Design the small link between a robot's plastic button and the switch behind it.

Datum: the flat end of a boss on the button's back, 4.6 mm across, with a 2.2 mm screw on its axis. The switch plunger is 3 mm across. Its centre is 9.9 mm from that axis and its top 0.65 mm below the boss's face. We want 0.15 mm of free gap before contact. The switch clicks at 0.5 N and travels 0.25 mm.

Two ribs flank the boss with 7.4 mm between them, from 2.9 mm behind the axis to 1 mm ahead of it; use them to stop the link from turning. Their ends stand over the switch's board, 0.25 mm clear of it at the back and 0.4 mm at the front, and land on it as the button's inward stop. A fixed rib, 6 mm wide, crosses 5.4 mm ahead of the axis, 0.15 mm above the boss's face, and must catch the link if someone prises the button outward.

Children will sometimes push far too hard, and the switch shouldn't take all of it. 3,000 a year.

The link must be stiff at 0.5 N yet give under a shove, and stay flat for years. That is a leaf of hard stainless spring steel, 0.5 mm thick. The thickness also sets the gap: 0.65 less 0.5 leaves 0.15 mm.

From the boss's edge to the plunger it is a cantilever 7.6 mm long, with a stiffness of roughly 75 N/mm. At the click it bends less than 0.01 mm, so the finger's stroke reaches the switch. Beyond that it gives about 0.1 mm for every 7 to 8 N.

The leaf alone doesn't spare the switch, because it passes on all the force that bends it. It gives the two ribs time to land on the board. When they lie flat there, the button has come 0.74 mm at the plunger. Less 0.15 mm of gap and 0.25 mm of travel, the leaf has bent 0.34 mm, and the switch carries about 26 N. Most of what is added then goes through the ribs into the board. Check the 26 N against the switch's data sheet before ordering.

At the screw it is 7 mm wide, which leaves 0.2 mm to each rib and keeps it straight. It tapers to 3 mm at the tip, where there is less bending to carry, and ends 0.5 mm past the plunger's centre. It also passes under the fixed rib, which catches it.

The outline is cut by laser and tumbled, with no bending and no tool.

CAD program (CadQuery, mm):

```python
"""Button leaf. Its top lies on z = 0, and its screw on the z axis"""

import cadquery as cq

LEAF_T = 0.5
LEAF_W = 7
LEAF_TIP_W = 3
LEAF_ROOT_Y, LEAF_SCREW_Y, LEAF_TAPER_Y, LEAF_TIP_Y = 34.9, 37.6, 39, 48
SMALL_CLEAR_D = 2.5

half = [(LEAF_W / 2, LEAF_ROOT_Y), (LEAF_W / 2, LEAF_TAPER_Y), (LEAF_TIP_W / 2, LEAF_TIP_Y)]
corners = [(x, y - LEAF_SCREW_Y) for x, y in (*half, *((-x, y) for x, y in reversed(half)))]
leaf = (
    cq.Workplane("XY")
    .polyline(corners)
    .close()
    .extrude(-LEAF_T)
    .edges("|Z")
    .fillet(LEAF_T)
    .cut(cq.Workplane("XY").circle(SMALL_CLEAR_D / 2).extrude(-LEAF_T))
)

result = leaf
```
